- Stiffens the free upper edge of a half-round sheet cover at a robot's base, where it may be knocked.
- Cover half: 2 mm steel, outside radius 328 mm, spanning 179.6°, top edge at z = 0.
- A rotating disc passes at z = 4, so nothing may rise above the cover's edge.
- Two halves meet at vertical seams. A joining strip over each seam ends at z = −29.
- The halves are taken off sideways for cable work, so each half has its own piece, permanently fixed to it.
- Dusty, hosed down daily.
- Two per robot, 2,000 a year.

The cover is held at its foot, and its upper edge is free sheet only 2 mm thick. A second 2 mm layer welded to the outside gives 4 mm there; where the welds make both act as one, bending stiffness rises (4/2)³ = 8 times.

DC01 sheet matches the cover and welds to it easily. The strip is laser-cut and rolled to an inner radius of 328 mm, so it lies against the cover. Coating follows welding, but it can't reach between the two layers, where daily hosing would start rust. So the joint is first closed all round with a seam sealer that takes the coating, wiped flush at the top edge and kept under 1 mm at the ends and above the joining strips, which must still lie flat.

It is 28 mm high with its top edge level with the cover's, so the disc's 4 mm gap stays open. The lower edge stops 1 mm above the joining strips. It spans 178.8°, which keeps each end about 2 mm back from the cover's end, so the bands never hold the seam apart.

The part in CadQuery (millimetres):

```python
"""Drum band. The cover's top edge, z = 0 in the brief, is at z = 421 here."""

import cadquery as cq

DRUM_R = 326
DRUM_T = 2
DRUM_Z1 = 421
BAND_GAP = 0.6
BAND_H = 28
BAND_SPAN = 180 - 2 * BAND_GAP
r = DRUM_R + DRUM_T
span = BAND_SPAN
z0 = DRUM_Z1 - BAND_H
z1 = DRUM_Z1

sheet = (
    cq.Workplane("XZ")
    .moveTo(r, z0)
    .rect(DRUM_T, z1 - z0, centered=False)
    .revolve(span, (0, 0, 0), (0, 1, 0))
    .rotate((0, 0, 0), (0, 0, 1), -span / 2)
)

result = sheet
```
